- The front carriage of a robotic mower rocks 5° each way on this pin, which sticks forward from the body's plastic nose.
- Datum: the flat in the nose on which the pin's collar sits, z forward along the pin. It is the floor of a round pocket in the nose's face, 26.4 across and about 0.5 deep.
- Nose: a blind seat 31.5 deep, 15.9 across at the mouth and narrowing with 0.6° of draft per side. An M5 screw comes up from below at z −15.
- Carriage: two flanged plastic bushes of nominal 16 mm bore, which close slightly when pressed in. Their outer faces are at z 20.8 and 68.8. A 1 mm shim and a clip for a 12 mm groove follow.
- Load: 250 N pushes the carriage back, parallel to the pin and 150 mm off its axis.
- Rain, mud, no lubrication. 4,000 a year.

The off-centre push bends the pin with 250 × 0.15 = 37.5 N m. On a 15.8 mm journal that is 37,500/387 = 97 MPa, which 6061-T6 aluminium carries at well under half its yield. The pin is turned from hexagon bar and hard anodised, so that it doesn't wear in the dry bushes.

The journal is 15.8 mm rather than 16, because the bushes close and the anodising adds thickness. The 31 mm shank has the same taper as the moulded seat and is slightly larger, so it tightens along its whole length as it is pressed in.

A collar 20.7 mm long sets the carriage's distance from the nose. It stays hexagonal, 22 mm across flats, so its flats show where the tapped M5 cross hole points. That hole runs vertically, near the neutral axis of the sideways bending. The clip's groove lies beyond the front bush, where no bending reaches it.

The part in FreeCAD (millimetres):

```python
"""Pivot pin."""

import math

import FreeCAD as App
import Part
from FreeCAD import Vector

DRAFT = math.tan(math.radians(0.6))
NOSE_X = -288
PIVOT_D = 16
PIVOT_FRONT = -355
PIVOT_REAR = -309
PIN_SHANK = 31
PIN_AF = 22
PIN_SCREW = 15
NOSE_SEAT_X = NOSE_X + 0.8


def turned(*profile):
    """A body of revolution about z, from points (radius, z)."""
    points = [Vector(r, 0, z) for r, z in profile]
    face = Part.Face(Part.makePolygon(points + points[:1]))
    return face.revolve(Vector(0, 0, 0), Vector(0, 0, 1), 360)


def pin_seat(start, end):
    """The pivot pin's tapered shank, or its seat, along z from the collar."""
    r = PIVOT_D / 2
    return [(r + z * DRAFT, z) for z in (start, end)]


PIN_COLLAR = NOSE_SEAT_X - (PIVOT_REAR + 1.1)  # from the nose to the rear bush
PIN_GROOVE, PIN_GROOVE_D, PIN_GROOVE_W = PIN_COLLAR + PIVOT_REAR - PIVOT_FRONT + 3.4, 12, 1.35  # DIN 6799 clip
PIN_JOURNAL, PIN_END = PIVOT_D - 0.2, PIN_GROOVE + 4  # the bushes close when they are pressed in, and the anodising builds up

r, root, (_, (tip, _)) = PIN_JOURNAL / 2, PIN_GROOVE_D / 2, pin_seat(0, 1 - PIN_SHANK)
pin = turned((0, -PIN_SHANK), (tip - 0.6, -PIN_SHANK), *pin_seat(1 - PIN_SHANK, 0), (r, 0),
             (r, PIN_GROOVE), (root, PIN_GROOVE), (root, PIN_GROOVE + PIN_GROOVE_W), (r, PIN_GROOVE + PIN_GROOVE_W), (r, PIN_END - 0.8), (r - 0.8, PIN_END), (0, PIN_END))

# the collar's flats line the cross hole up
corner = PIN_AF / 2 / math.cos(math.radians(30))
hexagon = [Vector(corner * math.cos(math.radians(a)), corner * math.sin(math.radians(a)), 0) for a in range(0, 360, 60)]
collar = Part.Face(Part.makePolygon(hexagon + hexagon[:1])).extrude(Vector(0, 0, PIN_COLLAR))
pin = pin.fuse(collar).removeSplitter()

pin = pin.cut(Part.makeCylinder(5 / 2, 2 * PIVOT_D, Vector(-PIVOT_D, 0, -PIN_SCREW), Vector(1, 0, 0)))

result = pin
Part.show(result)
```
